- Backbone of a hanging nut runner. It joins the front yoke to the rear lid and carries the hanger. Datum: its underside at the front end.
- Yoke at the front: two M10 screws, 12 and 38 mm up. Lid and panel box at the rear, 704 mm back: two M10 screws, 18 and 50 mm up.
- Two hanger plates, 250 mm long and 45 mm apart inside, grip it with two M12 bolts 180 mm apart and 45 mm up. Each bolt has 30 mm of slot. The hanging point lies near 149 mm back, and must be adjustable well beyond that.
- Also held: a sheet-metal spine below (four M6, at 29, 334, 504 and 664 mm back), an M12 safety eye on top, two M8 clamps for a 38 mm cable and two M5 clips for a 12 mm cable.
- The tool weighs up to 190 kg. Indoors.
- 20 a year.

The hanger plates fix the width at 45 mm, and the yoke and lid fix the length at 704 mm. I make the rail 65 mm high, so the upper rear screw still has 10 mm of metal above it.

Strength is no problem. If the full 1.9 kN acted 149 mm from the front end, the bending of 280 Nm would give about 11 MPa, even through a bolt hole. So aluminium 6061 will do. Flat bar is sawn, milled to length and drilled.

Ten 13 mm cross holes at a pitch of 30 mm start 44 mm from the front. The pitch equals the slots' travel, so the hanging point can be set without gaps. The holes alone would allow 119 to 239 mm back, but forward of about 125 mm the front ends of the hanger plates run into the yoke's corner radii beside the rail. That leaves 125 to 239 mm.

The rear end threads are 23 mm deep, more than twice their diameter, as suits M10 in aluminium. At the front, the drill point of so deep a hole would reach 27 mm in, and the lower one would break 1 mm into the first M6 thread for the spine. So the front threads are 18 mm deep. Their drill points end 22 mm in, and 4 mm of metal stays between the two. They take M10x25 screws. With 9.5 mm of yoke under the heads, these reach 15.5 mm in, one and a half times their diameter, and a screw of grade 8.8 still breaks before the thread strips. I ask the yoke's designer for this length in both holes: an M10x30 would reach 20.5 mm in, and jam at the end of the thread before it clamps the yoke. The safety eye's thread sits behind the row, 349 mm back. The cable clamps follow it, 14 mm off centre, and the clips go on the left side.

The model, in CadQuery:

```python
"""Rail."""

from math import radians, tan
import cadquery as cq

PITCH = {3: 0.5, 4: 0.7, 5: 0.8, 6: 1.0, 8: 1.25, 10: 1.5, 12: 1.75, 16: 2.0}
TAP_DRILL = {3: 2.5, 4: 3.3, 5: 4.2, 6: 5.0, 8: 6.8, 10: 8.5, 12: 10.2}
CLEAR = {3: 3.4, 4: 4.5, 5: 5.5, 6: 6.6, 8: 9.0, 10: 11.0, 12: 13.0}
DRILL_POINT = 140
PLATE_RIM_T = 18
RACE_W = 24
RACE_STEP = 4
YOKE_AT = PLATE_RIM_T + RACE_STEP + RACE_W
YOKE_T = 20
RAIL_W, RAIL_BOTTOM, RAIL_TOP, RAIL_AT = 45, 240, 305, YOKE_AT + YOKE_T
RAIL_SCREWS_X, BOX_SCREWS_X = (252, 278), (258, 290)
FRONT_THREAD_DEPTH, REAR_THREAD_DEPTH = 18, 23  # in front for M10x25, clear of the first spine thread
RAIL_HOLES, RAIL_HOLE_PITCH, RAIL_HOLE_AT, RAIL_HOLE_X = 10, 30, 110, 285
LID_AT = 770
RAIL_L = LID_AT - RAIL_AT
SPINE_SCREWS_AT = (95, 400, 570, 730)
SPINE_THREAD_DEPTH = 14
SAFETY_EYE_AT, TRUNK_CLAMPS_AT, TRUNK_CLAMP_Y, CLIPS_AT, CLIP_X = 415, (520, 600), 14, (520, 680), 281
SAFETY_STUD_L = 20.5


def point_length(d):
    return d / 2 / tan(radians(DRILL_POINT / 2))


def core_depth(m, depth):
    """How deep the core hole of a blind thread goes."""
    return depth + 1.5 * PITCH[m] + 0.25


def tapped_holes(body, plane, places, m, depth):
    """Cuts threads down from places on the plane, each over a narrower core hole that ends in the drill's point."""
    core_d, core = TAP_DRILL[m], core_depth(m, depth)
    tool = (
        cq.Workplane("XZ")
        .moveTo(0, -core - point_length(core_d))
        .lineTo(core_d / 2, -core)
        .lineTo(core_d / 2, -depth)
        .lineTo(m / 2, -depth)
        .lineTo(m / 2, 0)
        .lineTo(0, 0)
        .close()
        .revolve(360, (0, 0), (0, 1))
        .val()
    )
    return body.copyWorkplane(cq.Workplane(plane)).pushPoints(places).cutEach(lambda loc: tool.moved(loc), True)


FRONT = cq.Plane((0, 0, 0), (0, 1, 0), (0, 0, -1))
REAR = cq.Plane((0, 0, RAIL_L), (1, 0, 0), (0, 0, 1))
UNDERSIDE = cq.Plane((0, 0, 0), (0, 0, 1), (-1, 0, 0))
TOP = cq.Plane((RAIL_TOP - RAIL_BOTTOM, 0, 0), (0, 1, 0), (1, 0, 0))
SIDE = cq.Plane((0, -RAIL_W / 2, 0), (1, 0, 0), (0, -1, 0))

FRONT_END = [(0, x - RAIL_BOTTOM) for x in RAIL_SCREWS_X]
REAR_END = [(x - RAIL_BOTTOM, 0) for x in BOX_SCREWS_X]
RAIL_HOLES_Z = [RAIL_HOLE_AT - RAIL_AT + k * RAIL_HOLE_PITCH for k in range(RAIL_HOLES)]
SAFETY_SEAT = (0, SAFETY_EYE_AT - RAIL_AT)
CLAMP_SEATS = [(TRUNK_CLAMP_Y, z - RAIL_AT) for z in TRUNK_CLAMPS_AT]
CLIP_SEATS = [(CLIP_X - RAIL_BOTTOM, z - RAIL_AT) for z in CLIPS_AT]
RAIL_FITTINGS = [  # thread, depth, face and places
    (12, SAFETY_STUD_L + 3, TOP, [SAFETY_SEAT]),
    (8, 15, TOP, CLAMP_SEATS),
    (5, 10, SIDE, CLIP_SEATS),
]


def make_rail():
    """The backbone, with a row of holes in which the hanger is set over the centre of mass. X is measured from its underside."""
    rail = (
        cq.Workplane("XY")
        .box(RAIL_TOP - RAIL_BOTTOM, RAIL_W, RAIL_L, centered=(False, True, False))
        .copyWorkplane(cq.Workplane(SIDE))
        .pushPoints([(RAIL_HOLE_X - RAIL_BOTTOM, z) for z in RAIL_HOLES_Z])
        .hole(CLEAR[12])
    )
    rail = tapped_holes(rail, FRONT, FRONT_END, 10, FRONT_THREAD_DEPTH)
    rail = tapped_holes(rail, REAR, REAR_END, 10, REAR_THREAD_DEPTH)
    rail = tapped_holes(rail, UNDERSIDE, [(at - RAIL_AT, 0) for at in SPINE_SCREWS_AT], 6, SPINE_THREAD_DEPTH)
    for m, depth, plane, seats in RAIL_FITTINGS:
        rail = tapped_holes(rail, plane, seats, m, depth)
    return rail


result = make_rail()
```
